Two small shafts in each robot wrist, 600 a year, pass the tool's drive round a corner through a pair of mitre gears. Distances run along the shaft from the point where the two gear axes cross: the gear's 10 mm bore from 13 to 27 mm; ball bearings of 12 mm bore from 27 to 35 and from 64 to 72; a lip seal for a 12 mm shaft from 36 to 43, with grease on the gear's side; and a keyed pulley or hub of 14 mm bore that starts at 81 to 81.5 mm and is up to 14 long. The shaft turns at up to 5000 rpm with a peak of 2 N m.

Everything on this shaft slides on from one end or the other, so its diameters step up to a single collar. The collar, 17 mm across, fills the space from 72 to 81 mm: the outer bearing is pressed against one side, and the pulley or hub lies at the other.

The gear's seat is 0.03 mm over its bore, a press fit that keeps the teeth in place. The 12 mm length is 0.01 over for the bearings. The 14 mm end is 0.02 under, so that the pulley or hub slides on. Both ends have a closed keyseat to DIN 6885.

Strength is ample: at the 10 mm keyseat, counted as 8.2 mm round, 2 N m gives 16 x 2000 / (π x 8.2³) = 18 MPa. I choose 42CrMo4 because its surface can be hardened. The seal runs at 3.1 m/s and wants a track of at least 45 HRC; unhardened, the steel has only about 30. So the shaft is induction hardened to 50 to 55 HRC from 34 to 45 mm, and all three seats are ground after that. The seal's wear is still to be tested.

When shaft and seal are put together, the lip, about 11 mm across when free, has to pass the step at 27 mm. A 0.3 mm chamfer there would start only at 11.4 mm, above a square edge that can cut the lip. The step is therefore a smooth taper 2 mm long, from 10.2 to 12 mm; the inner bearing keeps 6 mm of its 8 mm seat. The taper leaves the gear no shoulder to stop at, so the tool that presses it on has a short pip, which stops against the shaft's end, just inside the bore, when the gear's back reaches 27 mm. Otherwise the gear would pass the pressing force on to the inner bearing and could dent its races.

CAD program (build123d, mm):

```python
"""Bevel shaft."""

import math
from typing import NamedTuple
from build123d import *

DRILL_POINT = 140


class Holes(NamedTuple):
    """Like holes; each place lies at a mouth and looks out of it."""
    places: list
    d: float
    depth: float
    kind: str = "drill"  # drill, tap, ream, or spot for a flat bottom
    point: float = DRILL_POINT


class Seat(NamedTuple):
    """A machined bore with a flat floor; cored is the hole that is there before."""
    place: Location
    d: float
    depth: float
    cored: float = 0
    fit: bool = True  # H7
    lead: bool = True  # a fit's mouth is chamfered


class Spigot(NamedTuple):
    """A machined pilot that stands on a shoulder."""
    place: Location
    d: float
    high: float
    shoulder: float


class Undercut(NamedTuple):
    """The back of a flange or floor, faced from its edge to the diameter d."""
    place: Location
    d: float
    edge: float
    wide: float


class RingGroove(NamedTuple):
    """A groove in a flange face for an O-ring."""
    place: Location
    d: float
    wide: float
    depth: float


class Pocket(NamedTuple):
    """A shallow seat that a face mill sinks into a plate."""
    place: Location
    length: float
    width: float
    corner: float
    depth: float


class Keyseat(NamedTuple):
    """A closed keyseat on the +x side of a shaft along z (DIN 6885)."""
    shaft: float
    z: float
    length: float


class Turned(NamedTuple):
    """A round piece along z: (diameter, length) steps of the outside and of the bore, from start upward."""
    outside: list
    inside: list = ()
    start: float = 0
    edge: float = 0.5


UP = Rot(0, 0, 0)
DOWN = Rot(180, 0, 0)
FRONT = Rot(0, 90, 0)


def at(x, y, z, looking=UP):
    return Pos(x, y, z) * looking


G18, G14 = 9.728, 13.157  # pipe threads G1/8 and G1/4, ISO 228
PITCH = {3: 0.5, 4: 0.7, 5: 0.8, 6: 1, 8: 1.25, 10: 1.5, 12: 1.75, 16: 2, 20: 2.5, G18: 0.907, G14: 1.337}
TAP_DRILL = {3: 2.5, 4: 3.3, 5: 4.2, 6: 5, 8: 6.8, 10: 8.5, 12: 10.2, 16: 14, 20: 17.5, G18: 8.8, G14: 11.8}
KEY = {10: (3, 1.8, 1.2), 14: (5, 3, 2), 19: (6, 3.5, 2.5), 24: (8, 4, 3), 35: (10, 5, 3)}  # DIN 6885: width, depth in the shaft, height over it
LEAD_IN = 0.6
SLIP = 0.02  # play of a keyed shaft in its hub
TIGHT = 0.01
PRESS = 0.03  # of a mitre gear on its ground shaft, and of a ground pin in its hole
STOCK_MOST = 10
PULLEY_LONG = 14
BEVEL_SHAFT = Turned([(10 + PRESS, 13.5), (12 + TIGHT, 45), (17, 9), (14 - SLIP, PULLEY_LONG)], (), 13.5, 0.3)
BEVEL_SHAFT_KEYS = [Keyseat(10, 20.5, 10), Keyseat(14, 88, 10)]
LIP_TAPER = (10.2, 27, 2, 12 + TIGHT)  # opens the seal's lip as the shaft goes in
# The seal's track, from 34 to 45, is induction hardened to 50 to 55 HRC before the seats are ground.


def spun(points, place=UP, mode=Mode.ADD, smooth=()):
    """Revolves the outline (radius, height) about the z of place; smooth is a run of its points that one curve joins."""
    with BuildSketch(Plane(place * Plane.XZ.location)) as outline:
        with BuildLine():
            if smooth:
                Spline(*smooth)
                Polyline(*points[points.index(smooth[-1]):], *points[:points.index(smooth[0]) + 1])
            else:
                Polyline(*points, close=True)
        make_face()
    revolve(outline.sketch.faces(), Axis(place.position, place.z_axis.direction), mode=mode)


def closed(points):
    """An outline (radius, height) taken to the axis at both ends."""
    return [(0, points[0][1])] * bool(points[0][0]) + list(points) + [(0, points[-1][1])] * bool(points[-1][0])


def rod(d, z0, z1, place=UP, mode=Mode.ADD, draft=0):
    """A cylinder along the z of place; with draft it narrows from z0 to z1."""
    spun(closed([(d / 2, z0), (d / 2 - abs(z1 - z0) * math.tan(math.radians(draft)), z1)]), place, mode)


def block(x, y, z, place=UP, mode=Mode.ADD):
    """A box between three pairs of coordinates."""
    with Locations(place * Pos(sum(x) / 2, sum(y) / 2, sum(z) / 2)):
        Box(*(abs(b - a) for a, b in (x, y, z)), mode=mode)


def prism(outline, place, high, draft=0, mode=Mode.ADD):
    extrude((place * outline).faces(), high, dir=place.z_axis.direction, taper=draft, mode=mode)


def oblong(length, width, radius):
    with BuildSketch() as outline:
        RectangleRounded(length, width, radius) if 2 * radius < width else SlotOverall(length, width)
    return outline.sketch.face()


def contour(steps, start, edge, side):
    """(radius, height) along steps, with a chamfer on each outer corner; side is 1 for a shaft, -1 for a bore."""
    points, z = [], start
    for k, (d, length) in enumerate(steps):
        before = side * (d - steps[k - 1][0]) / 2 if k else math.inf
        after = side * (d - steps[k + 1][0]) / 2 if k + 1 < len(steps) else math.inf
        points += [(d / 2 - side * edge, z), (d / 2, z + edge)] if before > edge - 0.01 else [(d / 2, z)]
        z += length
        points += [(d / 2, z - edge), (d / 2 - side * edge, z)] if after > edge - 0.01 else [(d / 2, z)]
    return [p for k, p in enumerate(points) if not k or math.dist(p, points[k - 1]) > 0.01]


def turned(piece, place=UP):
    outside = contour(piece.outside, piece.start, piece.edge, 1)
    spun(outside + contour(piece.inside, piece.start, piece.edge, -1)[::-1] if piece.inside else closed(outside), place)


def taper(d, z, long, full):
    """Turns the start of a step, at z, to a cone that grows from d to the step's full diameter."""
    reach = full - d / 2  # the cutter runs on past the surface
    spun([(d / 2, z), (reach, z), (reach, z + 2 * long)], mode=Mode.SUBTRACT)


def point_of(d, angle=DRILL_POINT):
    return d / 2 / math.tan(math.radians(angle / 2))


def pilot_of(holes):
    """Diameter and full depth of the drill that makes or starts these holes."""
    if holes.kind == "tap":
        return TAP_DRILL[holes.d], holes.depth + 2 * PITCH[holes.d]
    return (holes.d - 0.2, holes.depth + 0.5) if holes.kind == "ream" else (holes.d, holes.depth)


def cutters(cut):
    """What a flat, seat, spigot, undercut, groove, pocket, keyseat or set of holes takes away."""
    with BuildPart() as cutter:
        if isinstance(cut, Holes):
            d, depth = pilot_of(cut)
            pilot = [(d / 2, -cut.depth), (d / 2, -depth)] * (d != cut.d)
            spun(closed([(cut.d / 2, 0.5), (cut.d / 2, -cut.depth)] + pilot + [(0, -depth - point_of(d, cut.point))] * (cut.kind != "spot")))
        elif isinstance(cut, Seat):
            r = cut.d / 2
            spun(closed([(r, -cut.depth)] + ([(r, -LEAD_IN), (r + LEAD_IN, 0)] if cut.fit and cut.lead else [(r, 0)])), cut.place)
        elif isinstance(cut, Spigot):
            r = cut.d / 2
            spun([(r, 0), (cut.shoulder / 2, 0), (cut.shoulder / 2, cut.high + 1), (r - LEAD_IN - 1, cut.high + 1), (r, cut.high - LEAD_IN)], cut.place)
        elif isinstance(cut, Undercut):
            spun([(cut.d / 2, 0), (cut.edge / 2, 0), (cut.edge / 2, -cut.wide), (cut.d / 2, -cut.wide)], cut.place)
        elif isinstance(cut, RingGroove):
            spun([(cut.d / 2, 0), (cut.d / 2 + cut.wide, 0), (cut.d / 2 + cut.wide, -cut.depth), (cut.d / 2, -cut.depth)], cut.place)
        elif isinstance(cut, Pocket):
            prism(oblong(cut.length, cut.width, cut.corner), cut.place * DOWN, cut.depth)
        elif isinstance(cut, Keyseat):
            width, depth, _ = KEY[cut.shaft]
            prism(oblong(cut.length, width, width), at(cut.shaft / 2 - depth, 0, cut.z, FRONT), depth + 1)
        elif cut.width:
            block((-cut.size / 2, cut.size / 2), (-cut.width / 2, cut.width / 2), (0, STOCK_MOST), cut.place)
        else:
            rod(cut.size, 0, STOCK_MOST, cut.place)
    return [place * cutter.part for place in cut.places] if isinstance(cut, Holes) else [cutter.part]


def machined(*features):
    for cut in sorted(features, key=lambda cut: isinstance(cut, Holes)):
        add(cutters(cut), mode=Mode.SUBTRACT, clean=False)


def plain(piece, *cuts):
    with BuildPart() as part:
        turned(piece)
        machined(*cuts)
    return part.part


with BuildPart() as shaft:
    add(plain(BEVEL_SHAFT, *BEVEL_SHAFT_KEYS))
    taper(*LIP_TAPER)
result = shaft.part
```
